Design the rack that presents 96 pipette tips to a robot; 200,000 a year, thrown away after use.

**Tips:** 12 × 8 at 9.0 pitch. Each hangs by six ribs, 1 wide, reaching Ø8.16. Its cone is Ø6.73 at the ribs' underside and Ø6.6 at 1.5 below. It stands 8.0 above that plane and hangs 51.8 below.

**Carrier:** a frame, opening 109.5 × 81.4, lip 2.5 thick, free underneath. With 5 N down on every tip, heights may differ by 0.45. The rack holds against 15 N of lift, and goes in and comes off by hand with 30 N at most.

**Tub, from its ledge:** walls 124.2 × 85.2, leaning out 3°, two corners at one end cut 7 at 45°; midway along each short wall a finger notch, 8.5 deep, narrowing at 45° from 24.7 wide to 7.7; well 114.2 × 73.2, floor 46 down; lid 17.4 up. Midway along each long side the ledge dips 5, 17.6 wide at the top and 9.6 at the bottom.

**Label:** 40 × 6.5, on a short side.

480 N on a deck held only at its edges decides the section. One 9 mm strip carries 40 N over 81.4 mm; with ribs 6 deep it would sag about 3 mm, with 15.5 about 0.3. So ribs stand round every tip, 15.5 deep in the middle and sloping up to 6 at the edge, under a 1.5 deck with Ø7.0 holes.

It is PP, injection moulded with a straight pull and no slides. The rib block and the skirts fit the opening with 0.2 a side, and the deck's edge is the seat. The skirts, 6.5 deep, also stand on the tub's ledge.

Each latch is a hairpin, 1.5 thick, that rises from the deck and comes down outside. That gives 10.7 mm of leg above the catch and about 2% strain for 1.1 of travel. Two hooks flank a proud finger pad, so steel reaches both from above and below. The rim stands 8 above the deck, level with the tips, and takes the label.

The model, in build123d:

```python
"""Rack. Heights count from the underside of its deck, which lies on the carrier; the tub's ledge is 6.5 below."""

from math import radians, tan
from build123d import *

PITCH, COLUMNS, ROWS = 9, 12, 8
DRAFT = 0.5  # of tip and rack
DECK_L, DECK_W, DECK_T, DECK_R, DECK_KEY = 124, 85, 1.5, 2, 7  # its edge is the seat on the robot's carrier
GRIP_W, GRIP_IN = 20, 4.5  # the deck is cut back for a finger at each end
RIM_L, RIM_W, RIM_T, RIM_H, RIM_R = 114, 81, 1.4, 9.5, 3
HOLE_D, HOLE_LEAD_D = 7.0, 7.2  # the tip's own cone leads it in
RIB_T, RIB_H, TIE_H, TIE_CELLS = 1.1, 6, 5, 4  # the cross ribs run on into the skirts as ties
BELLY_L, BELLY_W, BELLY_TOP_W, BELLY_H = 92, 56, 69, 15.5  # the ribs deepen to bear a 96-channel head, 96 x 5 N
CELL_R, ROOT_R = 0.8, 0.4  # inside corners
SKIRT_L, SKIRT_H, SKIRT_CHAMFER, SKIRT_GAP = 94, 6.5, 2, 14
SKIRT_LEAD = 0.8  # leads into the carrier
LATCH_W, LATCH_DRAFT = 12, 3
POST_Y, SPRING_T, CROWN_R = 36.2, 1.5, 0.5  # each latch is a hairpin spring
HOOK_OUT, HOOK_LAND, HOOK_RAMP, FOOT_T = 1.3, 0.4, 25, 0.5  # the hooks stand out beyond the skirts
PAD_W, PAD_Z, PAD_H, PAD_OUT, PAD_R = 5, 1, 3, 1.8, 0.5  # the finger lands on this pad, partway down the leg
CARRIER_LIP, CATCH_PLAY = 2.5, 0.2
LEAN = tan(radians(DRAFT))
GRID_L, GRID_W = COLUMNS * PITCH + RIB_T, ROWS * PITCH + RIB_T
CATCH_Z = -CARRIER_LIP - CATCH_PLAY
LEG_H = HOOK_LAND + (HOOK_OUT + SPRING_T - FOOT_T) / tan(radians(HOOK_RAMP)) - CATCH_Z
HOLES = [(PITCH * (i - (COLUMNS - 1) / 2), PITCH * ((ROWS - 1) / 2 - j)) for i in range(COLUMNS) for j in range(ROWS)]


def cell(width, depth):
    """The room between two cross ribs, under the deck."""
    with BuildPart() as room:
        with BuildSketch():
            RectangleRounded(PITCH - RIB_T, width, CELL_R)
        extrude(amount=-depth, taper=-DRAFT)
        fillet(room.edges().group_by(Axis.Z)[-1], ROOT_R)
    return room.part


def skirt():
    """Half of one side's skirt. It centres the rack in the carrier, and stands on the tub's ledge."""
    with BuildPart() as wall:
        with BuildSketch(), Locations((SKIRT_GAP / 2, RIM_W / 2)):
            Rectangle((SKIRT_L - SKIRT_GAP) / 2, RIM_T, align=(Align.MIN, Align.MAX))
        extrude(amount=-SKIRT_H, taper=DRAFT)
        chamfer(wall.edges().group_by(Axis.Z)[0].sort_by(Axis.X)[-1], SKIRT_CHAMFER)
        foot = wall.faces().sort_by(Axis.Z)[0]
        chamfer(foot.edges().sort_by(Axis.Y)[-1], SKIRT_LEAD, 2 * SKIRT_LEAD, reference=foot)
    return wall.part


def latch_face():
    """A latch's outline seen from outside: widest at the deck, where the mould parts."""
    half, slope = LATCH_W / 2, tan(radians(LATCH_DRAFT))
    with BuildPart() as outline:
        with BuildSketch(Plane.XZ):
            Polygon((0, -LEG_H), (half - slope * LEG_H, -LEG_H), (half, 0), (half - slope * RIM_H, RIM_H), (0, RIM_H), align=None)
            mirror(about=Plane.YZ)
        extrude(amount=-DECK_W)
    return outline.part


def pad_window():
    """The room under a finger pad. It parts the hook in two, so that the mould needs no slide."""
    depth, high = PAD_OUT + LEAN * RIM_H, LEG_H + PAD_Z
    flare = 2 * high * tan(radians(LATCH_DRAFT))
    with BuildPart() as room:
        with BuildSketch(Plane.XY.offset(-LEG_H)), Locations((0, RIM_W / 2 + PAD_OUT - depth / 2)):
            Rectangle(PAD_W + flare, depth + flare)
        extrude(amount=high, taper=LATCH_DRAFT)
    return room.part


def latch():
    """A post on the deck bends over into a leg with a pad and outward hooks. Pinched, the leg stops on the post's foot."""
    face, under = RIM_W / 2, RIM_H - SPRING_T
    post, leg = POST_Y + SPRING_T, face - SPRING_T
    with BuildPart() as hairpin:
        with BuildSketch(Plane.YZ) as section:
            Polygon((POST_Y, 0), (post, 0), (post + LEAN * under, under), (leg - LEAN * (under + LEG_H), under), (leg, -LEG_H),
                    (leg + FOOT_T, -LEG_H), (face + HOOK_OUT, CATCH_Z - HOOK_LAND), (face + HOOK_OUT, CATCH_Z), (face, CATCH_Z),
                    (face - LEAN * (RIM_H - CATCH_Z), RIM_H), (POST_Y + LEAN * RIM_H, RIM_H), align=None)
            fillet(section.vertices().group_by(Axis.Y)[-2], CROWN_R)
            fillet(section.vertices().group_by(Axis.Y)[-1], CROWN_R + SPRING_T)
        extrude(amount=LATCH_W, both=True)
        add(latch_face(), mode=Mode.INTERSECT)
        # Pad
        with BuildSketch(Plane.XY.offset(PAD_Z)), Locations((0, face + PAD_OUT)):
            Rectangle(PAD_W, PAD_OUT + SPRING_T / 2, align=(Align.CENTER, Align.MAX))
        extrude(amount=PAD_H, taper=LATCH_DRAFT)
        fillet(hairpin.faces(Select.LAST).sort_by(Axis.Y)[-1].edges().sort_by(Axis.Z)[-1], PAD_R)
        add(pad_window(), mode=Mode.SUBTRACT)
    return hairpin.part


with BuildPart() as rack:
    # Deck; two cut corners key the A1 end
    with BuildSketch() as plan:
        Rectangle(DECK_L, DECK_W)
        chamfer(plan.vertices().group_by(Axis.X)[0], DECK_KEY)
        with PolarLocations((DECK_L - GRIP_IN) / 2, 2):
            Trapezoid(GRIP_W + 2 * GRIP_IN, GRIP_IN, 45, rotation=90, mode=Mode.SUBTRACT)
        fillet(plan.vertices(), DECK_R)
    extrude(amount=DECK_T, taper=DRAFT)
    # Rim
    with BuildSketch(Plane.XY.offset(DECK_T)) as rim:
        RectangleRounded(RIM_L, RIM_W, RIM_R)
    extrude(amount=RIM_H - DECK_T, taper=DRAFT)
    with BuildSketch(Plane.XY.offset(DECK_T)):
        offset(rim.sketch, -RIM_T)
    extrude(amount=RIM_H, taper=-DRAFT, mode=Mode.SUBTRACT)
    margin, floor = rack.faces().filter_by(Plane.XY).group_by(Axis.Z)[1].sort_by(SortBy.AREA)
    fillet(margin.inner_wires()[0].edges() + floor.edges(), ROOT_R)
    # Underneath, a block for the ribs; its belly's sloping ends lead it into the carrier
    with BuildSketch():
        RectangleRounded(GRID_L, GRID_W, CELL_R + RIB_T)
    extrude(amount=-RIB_H, taper=DRAFT)
    fillet(rack.faces().filter_by(Plane.XY).sort_by(Axis.Z)[1].inner_wires()[0].edges(), ROOT_R)
    with BuildSketch(Plane.XY.offset(-RIB_H)):
        Rectangle(GRID_L - 2 * LEAN * RIB_H, BELLY_TOP_W)
    with BuildSketch(Plane.XY.offset(-BELLY_H)):
        Rectangle(BELLY_L, BELLY_W)
    loft()
    # Skirts, tied to the block
    with PolarLocations(0, 2):
        add([skirt(), skirt().mirror(Plane.YZ)])
    roots = rack.edges().filter_by(Axis.X).filter_by_position(Axis.Z, -0.01, 0.01)
    fillet(roots.filter_by(lambda edge: abs(abs(edge.center().Y) + RIM_T - RIM_W / 2) < 0.01), ROOT_R)
    ties, gap = GridLocations((TIE_CELLS + 2) * PITCH, 0, 2, 1), RIM_W / 2 - RIM_T - GRID_W / 2
    with BuildSketch(), Locations(ties.locations):
        Rectangle(TIE_CELLS * PITCH + RIB_T, RIM_W - RIM_T)
    extrude(amount=-TIE_H, taper=DRAFT)
    with Locations(ties.locations), GridLocations(PITCH, GRID_W + gap, TIE_CELLS, 2):
        add(cell(gap, TIE_H), mode=Mode.SUBTRACT)
    # One cell and one hole for each tip
    with Locations(HOLES):
        add(cell(PITCH - RIB_T, BELLY_H), mode=Mode.SUBTRACT)
    with Locations((0, 0, DECK_T)), Locations(HOLES):
        CounterSinkHole(HOLE_D / 2, HOLE_LEAD_D / 2, depth=DECK_T, counter_sink_angle=60)
    # In each long side a gap with a latch
    with BuildSketch(), PolarLocations(POST_Y + SPRING_T - ROOT_R + PITCH / 2, 2, start_angle=90):
        Rectangle(PITCH, SKIRT_GAP)
    extrude(amount=RIM_H, taper=-DRAFT, mode=Mode.SUBTRACT)
    with PolarLocations(0, 2):
        add(latch())

result = rack.part
```
